Design the turning ring of a sealed ball bearing that slides onto plain 17 mm bar, h6 to h9, and is locked there by a separate collar. All positions are from the ball plane. Eight 6.75 mm balls run on a 29 mm circle with 0.016 mm total diametral clearance, half of it taken here. At 5 mm on both sides a rubber lip of 23.4 mm free diameter must be stretched by 0.4 mm, inside a plate hole of 24.6 mm. The collar has a recess offset 0.8 mm from the shaft's axis. Its mouth, at 8.7 mm, is 22.2 mm across, and it widens at 7° a side to a floor at 12.5 mm. The collar must slip on, wedge when turned either way, and then not pull off. Loads are 4,750 N radial at standstill, about 2,970 N on one ball, and 300 N thrust. Yearly need: 200,000.

One piece has to be raceway, seal track and half of the lock. 100Cr6 at 62 HRC suits the ball contact, and the ring is forged, turned, hardened, tempered and ground.

The bore is 17.009 mm, so it slides on the largest shaft. The raceway is 22.242 mm across with a 3.5 mm groove radius, between 24.6 mm shoulders. Beyond them both lands are ground to 23.8 mm for the lips.

One end runs on to 12.5 mm as a cam, offset 0.8 mm and widening toward its tip at 7° to match the recess. With its edge broken it is 21.9 mm across, so it enters the mouth with 0.3 mm to spare. Once the collar is turned, the back taper holds it on. The cam is turned in offset jaws and stays unground.

The offset leaves the neck only 1.2 mm thick on one side. A 0.5 mm radius there guards against quench cracks.

The model, in CadQuery:

```python
"""Inner ring."""

from math import radians, tan
import cadquery as cq

SHAFT = 17
BORE = SHAFT + 0.009  # middle of 0 to +0.018, so that the ring slides along the shaft
BALL_D = 6.75
PITCH_D = 29
INNER_GROOVE_R = 3.5
PLAY = 0.016  # radial clearance, class C3; set by choosing the balls' grade
INNER_RACE_D = PITCH_D - BALL_D - PLAY / 2
LENGTH = 19
HEEL = 6.5  # from the balls to the plain end
TIP = LENGTH - HEEL
LAND_D = 23.8
INNER_SHOULDER_D, SHOULDER_Z, LAND_Z = 24.6, 3.6, 4.3
EDGE = 0.4
OFFSET = 0.8
CAM_D, TAPER = 22, 7
NECK_Z, NECK_R = 8, 0.5
RAMP_D, RAMP = 26, 55  # cone from the neck out through the land
NECK_D = CAM_D - 2 * (TIP - NECK_Z) * tan(radians(TAPER))
RAMP_Z = NECK_Z - (RAMP_D - NECK_D) / 2 / tan(radians(RAMP))

ring = (
    cq.Workplane("XZ")
    .polyline([
        (BORE / 2 + EDGE, -HEEL),
        (LAND_D / 2 - EDGE, -HEEL),
        (LAND_D / 2, -HEEL + EDGE),
        (LAND_D / 2, -LAND_Z),
        (INNER_SHOULDER_D / 2, -SHOULDER_Z),
        (INNER_SHOULDER_D / 2, SHOULDER_Z),
        (LAND_D / 2, LAND_Z),
        (LAND_D / 2, TIP - EDGE),
        (LAND_D / 2 - EDGE, TIP),
        (BORE / 2 + EDGE, TIP),
        (BORE / 2, TIP - EDGE),
        (BORE / 2, -HEEL + EDGE),
    ])
    .close()
    .revolve(360, (0, 0, 0), (0, 1, 0))
)

groove = (
    cq.Workplane("XZ")
    .moveTo(INNER_RACE_D / 2 + INNER_GROOVE_R, 0)
    .circle(INNER_GROOVE_R)
    .revolve(360, (0, 0, 0), (0, 1, 0))
)

relief = (
    cq.Sketch()
    .polygon([
        (CAM_D / 2 - EDGE, TIP),
        (CAM_D / 2 - EDGE * tan(radians(TAPER)), TIP - EDGE),
        (NECK_D / 2, NECK_Z),
        (RAMP_D / 2, RAMP_Z),
        (RAMP_D / 2, TIP),
        (CAM_D / 2 - EDGE, TIP),
    ])
    .vertices("<X")
    .fillet(NECK_R)
    .reset()
)
cam = (
    cq.Workplane("XZ", origin=(OFFSET, 0, 0))
    .placeSketch(relief)
    .revolve(360, (0, 0, 0), (0, 1, 0))
)

result = ring.cut(groove).cut(cam)
```
